This is the end of a prosthetic hand's middle finger, which hooks round handles of 20 to 25 mm and wraps round larger things, under a cosmetic glove that takes 20 mm of width. The datum is the middle joint's plane, with distances toward the palm and then along the finger: a back link with a tongue 4.4 mm wide, beside which its shoulders start 0.8 mm short of the datum and fall away at 30 degrees, is pinned at (2, 0), a palm-side link with a tongue 8 mm wide and a rounded end of 2.7 mm radius at (6.8, 3.7), both on 2 mm pins 16 mm long, knurled over 2 mm at one end, that must stay in the tip while the links turn. The finger has to end 41 mm beyond the datum and curl 80 degrees, each pin carries up to 110 N, weight counts, and 150 are needed a year.

A light, curved fingertip at 150 a year is a hollow print: PA12 from powder, with walls of about 1.6 mm. A round hole of 4.2 mm leads from the hollow into the root, so that the powder comes out where the links hide the opening.

The centre line bends 16 mm toward the palm over the tip's length, which makes the hook. The pad is hollow near the root and full near the end, so a handle lies in it instead of rolling off.

Two slots at the root, 4.8 and 8.4 mm wide, take the tongues with 0.2 mm to each side. The cheeks beside them stop against the back link when the finger has curled by 80 degrees.

Both pin holes are reamed to 1.97 mm through both cheeks, so the pins sit tight here and the links run on them. The wider slot leaves 3.8 mm of pin in each cheek: 110 / (2 x 7.6) = 7 MPa.

The part in CadQuery (millimetres):

```python
"""Middle tip. z runs along the finger from the datum, and -y points toward the palm, so the brief's (2, 0) is (-2, 0) here."""

import math
import cadquery as cq

NYLON_TIGHT = 0.03
PIN = 2
GAP, LEAD_IN = 0.2, 0.3  # beside a printed tongue; over the back link's shoulders
PALM_TONGUE, SLOT_LIFT = 8, 0.5
TIP_LENGTH, TIP_WIDTH, TIP_DEPTH, TIP_BEND, TIP_DRIFT = 41, 17.6, 14.4, 16, 0.6
PALM_PIN = (-6.8, 3.7)
TIP_PIN = (-2, 0)
PALM_TONGUE_R = 2.7
DIMPLE = (-7.7, -1.3, 0.8)
BACK_TONGUE = 4.4
STOP_FACE = 3.3
SHOULDER_TOP = -0.8
SHOULDER_SLOPE = 30
CHEEK = (-6.6, 2.6, 4.2)
TIP_ROOT = [(-3.3, 0.78, -2.2, 1.2), (-2.6, 0.92, -4.8, 2.3), (-1, 0.99, -8.4, 3.4), (2.2, 1, -10.3, 3.8)]  # z, share of width, front, back
TIP_RUN = [(0.15, 1, 0.02, -0.3), (0.33, 0.99, 0.14, -1.3), (0.5, 0.97, 0.34, -1.2), (0.72, 0.9, 0.78, 1.4)]  # shares of length, width and bend; the pad, hollow at the root and full at the end, cradles a handle
TIP_WALL, POWDER_HOLE = 1.6, 4.2


def belt(*rounds):
    """The side outline (y, z) of a belt laid anticlockwise round circles (u, v, r). Without r it is a corner; a negative r is a hollow."""
    rounds = [(*c, 0)[:3] for c in rounds]
    pairs = list(zip(rounds, rounds[1:] + rounds[:1]))
    ways = [math.atan2(b[1] - a[1], b[0] - a[0]) - math.acos((a[2] - b[2]) / math.dist(a[:2], b[:2])) for a, b in pairs]
    on = lambda c, way: (c[0] + c[2] * math.cos(way), c[1] + c[2] * math.sin(way))
    outline = cq.Workplane("YZ").moveTo(*on(rounds[0], ways[-1]))
    for k, (a, b) in enumerate(pairs):
        if a[2]:
            sweep = (ways[k] - ways[k - 1]) % math.copysign(math.tau, a[2])
            outline = outline.threePointArc(on(a, ways[k] - sweep / 2), on(a, ways[k]))
        outline = outline.lineTo(*on(b, ways[k]))
    return outline.close()


def section(z, x0, x1, y0, y1, mid, front, back):
    """Four quarter curves; a fullness of 0.55 gives an ellipse, 1 nearly a square."""
    x = (x0 + x1) / 2
    quarter = lambda xe, ye, k: [cq.Vector(xe, mid, z), cq.Vector(xe, mid + k * (ye - mid), z), cq.Vector(x + k * (xe - x), ye, z), cq.Vector(x, ye, z)]
    quarters = (quarter(x1, y1, back), quarter(x0, y1, back)[::-1], quarter(x0, y0, front), quarter(x1, y0, front)[::-1])
    return cq.Wire.assembleEdges([cq.Edge.makeBezier(q) for q in quarters])


def even(rows, count):
    """Rows at even steps, on curves that pass through the given ones and never overshoot them."""
    steps = [math.hypot(b[0] - a[0], max(abs(v - u) for u, v in zip(a[1:5], b[1:5]))) for a, b in zip(rows, rows[1:])]
    rates = [[(v - u) / h for u, v in zip(a, b)] for a, b, h in zip(rows, rows[1:], steps)]
    slopes = [rates[0], *([2 * p * q / (p + q) if p * q > 0 else 0 for p, q in zip(a, b)] for a, b in zip(rates, rates[1:])), rates[-1]]
    out = []
    for i in range(count):
        s, k = i * sum(steps) / (count - 1), 0
        while k < len(steps) - 1 and s > steps[k]:
            s, k = s - steps[k], k + 1
        t, h = s / steps[k], steps[k]
        out.append([(1 + 2 * t) * (1 - t) ** 2 * a + t * (1 - t) ** 2 * h * p + t * t * (3 - 2 * t) * b + t * t * (t - 1) * h * q for a, b, p, q in zip(rows[k], rows[k + 1], slopes[k], slopes[k + 1])])
    return out


def skin(rows, count):
    return cq.Workplane(obj=cq.Solid.makeLoft([section(*row) for row in even(rows, count)]))


def shoulder(x):
    """The back link's sloping shoulder, as a height over the datum."""
    return SHOULDER_TOP - (x - BACK_TONGUE / 2) * math.tan(math.radians(SHOULDER_SLOPE))


def tip_row(along, size, bend, pad, wall=0):
    x, y, full = TIP_DRIFT * bend, PALM_PIN[0] / 2 - TIP_BEND * bend, 0.68 - 0.12 * bend
    half, deep = size * TIP_WIDTH / 2 - wall, size * TIP_DEPTH / 2 * (1 + 0.15 * bend) - wall * (1.15 + 0.15 * bend)
    return (along * TIP_LENGTH, x - half, x + half, y - deep - pad, y + deep, y - pad / 2, full, full)


start, girth, bent, pad = TIP_RUN[-1]
dome = [(start + (1 - start) * math.cos(a), girth * math.sin(a), 1 - (1 - bent) * (1 - math.cos(a)) ** 2, pad * math.sin(a) * (1 + math.cos(a))) for a in map(math.radians, (75, 60, 45, 30, 17, 5))]
root = [(z, -share * TIP_WIDTH / 2, share * TIP_WIDTH / 2, front, back, 0.4 * front + 0.6 * back, 0.76, 0.78) for z, share, front, back in TIP_ROOT]
room = [tip_row(*run, TIP_WALL) for run in (*TIP_RUN[1:], *dome[:3])]
swing = belt(CHEEK, (0, 0, STOP_FACE - 0.1), (4.6, 1.5), (4.6, 50), (-40, 50), (-40, 20), (-12, 6)).extrude(12, both=True)
roof = PALM_PIN[1] + SLOT_LIFT

# room for the back link's, behind the pin's boss
shoulders = (
    cq.Workplane("XZ", origin=(0, TIP_PIN[0], 0))
    .polyline([(x, shoulder(abs(x)) + LEAD_IN) for x in (12, 1, -1, -12)])
    .close()
    .extrude(-8)
    .cut(cq.Workplane("YZ").moveTo(*TIP_PIN).circle(STOP_FACE).extrude(13, both=True))
)

powder_hole = cq.Workplane("XY").moveTo(0, room[0][5]).circle(POWDER_HOLE / 2).extrude(room[0][0] + 1)
back_slot = cq.Workplane("XY", origin=(0, -6, -5)).box(BACK_TONGUE + 2 * GAP, 14, STOP_FACE + 5, centered=(True, False, False))
palm_slot = belt(
    (-16, -5),
    (PALM_PIN[0] + PALM_TONGUE_R + 0.3, -5),
    (PALM_PIN[0], roof, PALM_TONGUE_R + 0.3),
    (-16, roof + 3.6),
).extrude(PALM_TONGUE / 2 + GAP, both=True)
dimples = (
    cq.Workplane("XY")
    .pushPoints([(sign * (PALM_TONGUE + TIP_WIDTH) / 4, DIMPLE[0]) for sign in (1, -1)])
    .sphere(DIMPLE[2])
    .translate((0, 0, DIMPLE[1]))
)
bores = cq.Workplane("YZ").pushPoints([TIP_PIN, PALM_PIN]).circle((PIN - NYLON_TIGHT) / 2).extrude(TIP_WIDTH / 2, both=True)

result = (
    skin([*root, *(tip_row(*run) for run in (*TIP_RUN, *dome))], 40)
    .intersect(swing)
    .cut(skin(room, 10))
    .cut(shoulders)
    .cut(powder_hole)
    .cut(back_slot)
    .cut(palm_slot)
    .cut(dimples)
    .cut(bores)
)
```
